This end bell bolts a servo motor to its machine and carries the front bearing, 72 mm outside and 19 mm wide, which lies 11 to 30 mm behind the mounting face and must be located both ways against 1,250 N radially and 665 N axially at up to about 100 °C. The machine side is FF165 (130 j6 pilot, four 12 mm holes on a 165 mm circle); at 14 mm behind the face a housing with a 132 mm bore begins, with M5 threads at (±64.5, ±41.5) and (±41.5, ±64.5), a 3 mm pin at (24, −66.5) and 67.8 Nm to pass on, and no screw head may reach the mounting face. Live winding heads, 37.2 mm back at radius 38 mm and 36.3 mm at 40.6 mm, need 3.5 mm of air; the joint must keep out dust, the flange stay within 160 mm square, and the yearly need is 3,000.

Ribs, pockets and a bearing boss in one piece suit a gravity die casting in A356, turned from both sides. The flange is 142 mm square and 14 mm thick. Eight notches, 8.5 mm deep and open to its edges, sink the M5 heads 3.5 mm behind the face and leave 5.5 mm to clamp.

The bearing sits in a 71.96 mm bore between a shoulder at 30 mm and a circlip groove. The aluminium outgrows the 0.04 mm press at about 80 °C, so a groove in the seat takes an O-ring that stops the outer ring from creeping.

Pockets from the front and cores from behind even out the casting, with a 4 mm floor. The boss runs back to 34 mm. Square-edged it would come within 2.3 mm of the winding, so its rim is bevelled, which gives 3.8 mm. The spigot carries an O-ring groove that leaves a 2 mm cord 1.65 mm of room.

CAD program (FreeCAD, mm):

```python
"""Front bell."""

import math
import FreeCAD as App
import Part
from FreeCAD import Vector

HALF, FLANGE_CORNER, FLANGE_T = 71, 7, 14
BOLT_CIRCLE, BOLT_HOLE, BOLT_CHAMFER = 165, 12, 0.7
PILOT_R, PILOT_H = 65, 3.1  # 130 j6
POCKET_R, HUB_R, RIB_W = 60, 41, 12
LEDGE_R, LEDGE_Z = 49.5, 3
POCKET_Z, FRONT_WALL_Z, FRONT_BOSS_Z = 20, 24, 34
BOSS_BEVEL = (6.7, 3.7)  # keeps the bearing boss off the live coil heads
RIB_CORE_AT, RIB_CORE = 55.2, (12.4, 7.5)
BOSS_CORE_IN_R, BOSS_CORE_OUT_R, BOSS_CORE_Z, FRONT_LIP_R = 41.6, 45.7, 9, 32.4
EJECTOR_AT, EJECTOR_R, EJECTOR_Z = (57, 8.5), 3.5, -2
NOTCH_Z, NOTCH_R, NOTCH_FROM, NOTCH_TO = 8.5, 5.5, 26, 49
TIE_A, TIE_B = 64.5, 41.5
SIDE_TIES = [(i * TIE_A, j * TIE_B) for i, j in ((1, 1), (-1, 1), (-1, -1), (1, -1))]
TOP_TIES = [(y, x) for x, y in SIDE_TIES]
TIE_HOLE = 5.5
DOWEL_AT = (24, -66.5)
DOWEL_HOLE = 3.2
DOWEL_SINK = 6
STOCK, LEAD_IN = 1.2, 0.7
TUBE_R = 70
BORE_R = 66
SPIGOT_PLAY = 0.02
GLAND_W = 2.65
GLAND_DEPTH = 1.65
FRONT_GLAND_Z = FLANGE_T + 5
CREEP_W = 2
CREEP_DEPTH = 1.33
FRONT_BEARING, FRONT_BEARING_Z = (30, 72, 19), 11  # 6306
FRONT_SHOULDER_Z = FRONT_BEARING_Z + FRONT_BEARING[2]
FRONT_SEAT_R = (FRONT_BEARING[1] - 0.04) / 2
FRONT_CREEP_Z = 25
CIRCLIP_GROOVE_W = 2.65
CIRCLIP_GROOVE_R = 37.5
AXIS = Vector(0, 0, 1)


def outline(corners, z=0, inset=0):
    """A wire through corners (u, v) or (u, v, radius); an inset needs them counterclockwise."""
    points = [Vector(c[0], c[1], z) for c in corners]
    bends = []
    for i, corner in enumerate(corners):
        p = points[i]
        a = (p - points[i - 1]).normalize()
        b = (points[(i + 1) % len(points)] - p).normalize()
        p = p + Vector(-a.y - b.y, a.x + b.x, 0) * (inset / (1 + a.dot(b)))
        if len(corner) == 3:
            radius = corner[2] - math.copysign(inset, a.cross(b).z)
            half_turn = a.getAngle(b) / 2
            reach = radius * math.tan(half_turn)
            middle = p + (b - a).normalize() * (radius / math.cos(half_turn) - radius)
            bends.append((p - a * reach, middle, p + b * reach))
        else:
            bends.append((p,))
    edges = []
    for i, bend in enumerate(bends):
        edges.append(Part.LineSegment(bends[i - 1][-1], bend[0]).toShape())
        if len(bend) == 3:
            edges.append(Part.Arc(*bend).toShape())
    return Part.Wire(edges)


def tapered(corners, z, height, taper):
    """A drafted block from z, narrowing towards z + height."""
    inset = abs(height) * math.tan(math.radians(taper))
    return Part.makeLoft([outline(corners, z), outline(corners, z + height, inset)], True, True)


def turned(corners):
    """A half section through corners (r, z), revolved about Z."""
    section = Part.Face(outline(corners).rotated(Vector(), Vector(1, 0, 0), 90))
    return section.revolve(Vector(), AXIS, 360)


def band(r0, r1, z0, z1):
    return turned([(r0, z0), (r1, z0), (r1, z1), (r0, z1)])


def all_round(quarter):
    """The corners of a quarter, mirrored into all four."""
    half = quarter + [(-c[0], *c[1:]) for c in reversed(quarter)]
    return half + [(c[0], -c[1], *c[2:]) for c in reversed(half)]


def four(shape, start=0):
    """Four copies about Z, the first one turned by start."""
    return [shape.rotated(Vector(), AXIS, start + 90 * i) for i in range(4)]


def gland(z):
    return band(BORE_R - GLAND_DEPTH, BORE_R + 1, z - GLAND_W / 2, z + GLAND_W / 2)


def blind_hole(d, depth):
    """A hole down from the origin: d to depth, then the drill point."""
    return turned([(0, 0), (d / 2, 0), (d / 2, -depth), (0, -depth - 0.3 * d)])


def pocket_outline(z, inset):
    """The pocket between a rib along X and a rib along Y."""
    radius = 2.5 - inset
    hub, rim = HUB_R + inset, POCKET_R - inset
    side = RIB_W / 2 + inset + radius

    def corner(reach, sign):
        centre = Vector(math.sqrt(reach**2 - side**2), side, 0)
        to_arc, to_rib = centre * (sign / reach), Vector(0, -1, 0)
        return [centre + n * radius for n in (to_arc, (to_arc + to_rib).normalize(), to_rib)]

    p = corner(hub + radius, -1) + corner(rim - radius, 1)[::-1]
    p += [Vector(q.y, q.x, 0) for q in reversed(p)]
    diagonal = Vector(1, 1, 0).normalize()
    curves = [
        Part.Arc(p[0], p[1], p[2]),
        Part.LineSegment(p[2], p[3]),
        Part.Arc(p[3], p[4], p[5]),
        Part.Arc(p[5], diagonal * rim, p[6]),
        Part.Arc(p[6], p[7], p[8]),
        Part.LineSegment(p[8], p[9]),
        Part.Arc(p[9], p[10], p[11]),
        Part.Arc(p[11], diagonal * hub, p[0]),
    ]
    return Part.Wire([c.toShape() for c in curves]).translated(Vector(0, 0, z))


def front_bell_casting():
    face, back, boss_r = -PILOT_H - STOCK, FLANGE_T + STOCK, BOSS_CORE_IN_R - 0.9
    draft = (POCKET_Z - face) * math.tan(math.radians(2))
    pocket = Part.makeLoft([pocket_outline(face, 0), pocket_outline(POCKET_Z, draft)], True, True)
    pocket = pocket.makeFillet(1.2, [e for e in pocket.Edges if e.BoundBox.ZMin > POCKET_Z - 0.01])

    flange = all_round([(HALF, HALF - FLANGE_CORNER, 7), (HALF - FLANGE_CORNER, HALF, 7)])
    bell = tapered(flange, back, -FLANGE_T - 2 * STOCK, 1.3)
    notch = [(HALF + 2, NOTCH_FROM - 2), (HALF + 2, NOTCH_TO + 4), (HALF - 2, NOTCH_TO, 3), (HALF - 19, NOTCH_FROM + 19, NOTCH_R)]
    for side in (1, -1):
        tool = tapered([(c[0], side * c[1], *c[2:]) for c in notch][::side], -STOCK, NOTCH_Z + STOCK, 3)
        bell = bell.cut(four(tool))
    bell = bell.fuse(turned([(30, face), (PILOT_R + STOCK, face), (PILOT_R + STOCK + 0.2, -STOCK, 1.6), (TUBE_R - 1, -STOCK), (TUBE_R - 0.5, back),
                             (BORE_R + STOCK + 0.3, back, 1.6), (BORE_R + STOCK, FRONT_WALL_Z), (30, FRONT_WALL_Z)])).removeSplitter()
    bell = bell.cut(four(pocket, 45))
    bell = bell.fuse(turned([(30, LEDGE_Z), (LEDGE_R, LEDGE_Z, 1), (LEDGE_R + 0.7, POCKET_Z, 1.2), (LEDGE_R + 3, POCKET_Z),
                             (LEDGE_R + 3, FRONT_BOSS_Z), (30, FRONT_BOSS_Z)])).removeSplitter()
    ejectors = []
    for side in (1, -1):
        at = Vector(EJECTOR_AT[0], side * EJECTOR_AT[1], EJECTOR_Z)
        ejectors += four(Part.makeCone(EJECTOR_R, EJECTOR_R + 0.8, POCKET_Z - EJECTOR_Z + 1, at), 45)
    bell = bell.fuse(ejectors).removeSplitter()
    # ribs and bearing boss are cored out from behind
    rib_core = tapered(all_round([(RIB_CORE[0] / 2, RIB_CORE[1] / 2, 2.5)]), FRONT_WALL_Z, LEDGE_Z - FRONT_WALL_Z, 2.5)
    bell = bell.cut(four(rib_core.translated(Vector(RIB_CORE_AT, 0, 0)), 45))
    bell = bell.cut(turned([(BOSS_CORE_IN_R, BOSS_CORE_Z, 1.5), (BOSS_CORE_OUT_R, BOSS_CORE_Z, 1.5), (BOSS_CORE_OUT_R + 0.7, FRONT_WALL_Z, 1.5), (POCKET_R, FRONT_WALL_Z),
                            (POCKET_R, FRONT_BOSS_Z + 1), (boss_r - BOSS_BEVEL[0], FRONT_BOSS_Z + 1), (boss_r, FRONT_BOSS_Z + 1 - BOSS_BEVEL[1])]))
    bell = bell.cut(turned([(0, face), (FRONT_SEAT_R - STOCK, face), (FRONT_SEAT_R - STOCK - 1, FRONT_SHOULDER_Z - STOCK, 1), (FRONT_LIP_R, FRONT_SHOULDER_Z - STOCK),
                            (FRONT_LIP_R + 0.4, FRONT_BOSS_Z), (0, FRONT_BOSS_Z)]))
    bolt_core = Part.makeCone(BOLT_HOLE / 2 - STOCK, BOLT_HOLE / 2 - STOCK - 0.6, FLANGE_T + 2 * STOCK, Vector(BOLT_CIRCLE / 2, 0, -STOCK))
    return bell.cut(four(bolt_core, 45)).removeSplitter()


CLEAR_R = 100
FRONT_FACE = [(CLEAR_R, 0), (PILOT_R, 0), (PILOT_R, 0.5 - PILOT_H), (PILOT_R - 0.5, -PILOT_H)]
FRONT_SEAT = [(FRONT_SEAT_R + LEAD_IN, -PILOT_H), (FRONT_SEAT_R, LEAD_IN - PILOT_H), (FRONT_SEAT_R, FRONT_SHOULDER_Z)]


def spigot(tip, root):
    """A spigot from its chamfered tip to the face that it stands on."""
    r = BORE_R - SPIGOT_PLAY
    return [(r - LEAD_IN, tip), (r, tip + math.copysign(LEAD_IN, root - tip)), (r, root), (CLEAR_R, root)]


FRONT_SPIGOT = spigot(FRONT_WALL_Z, FLANGE_T)

bell = front_bell_casting()
bell = bell.cut(turned([(0, -10), (CLEAR_R, -10), *FRONT_FACE, *FRONT_SEAT, (0, FRONT_SHOULDER_Z)]))
bell = bell.cut(band(30, CIRCLIP_GROOVE_R, FRONT_BEARING_Z - CIRCLIP_GROOVE_W, FRONT_BEARING_Z))
bell = bell.cut(band(0, FRONT_SEAT_R + CREEP_DEPTH, FRONT_CREEP_Z - CREEP_W / 2, FRONT_CREEP_Z + CREEP_W / 2))
bell = bell.cut(turned([*FRONT_SPIGOT, (CLEAR_R, FRONT_WALL_Z)]))
bell = bell.cut(gland(FRONT_GLAND_Z))
bolt_hole = Part.makeCylinder(BOLT_HOLE / 2, 40, Vector(BOLT_CIRCLE / 2, 0, -10))
bolt_chamfer = Part.makeCone(BOLT_HOLE / 2 + BOLT_CHAMFER, 0, BOLT_HOLE / 2 + BOLT_CHAMFER, Vector(BOLT_CIRCLE / 2, 0, 0))
bell = bell.cut(four(bolt_hole, 45))
bell = bell.cut(four(bolt_chamfer, 45))
bell = bell.cut([Part.makeCylinder(TIE_HOLE / 2, 40, Vector(x, y, -10)) for x, y in SIDE_TIES + TOP_TIES])
bell = bell.cut(blind_hole(DOWEL_HOLE, DOWEL_SINK).translated(Vector(*DOWEL_AT, FLANGE_T)))

result = bell.removeSplitter()
Part.show(result)
```
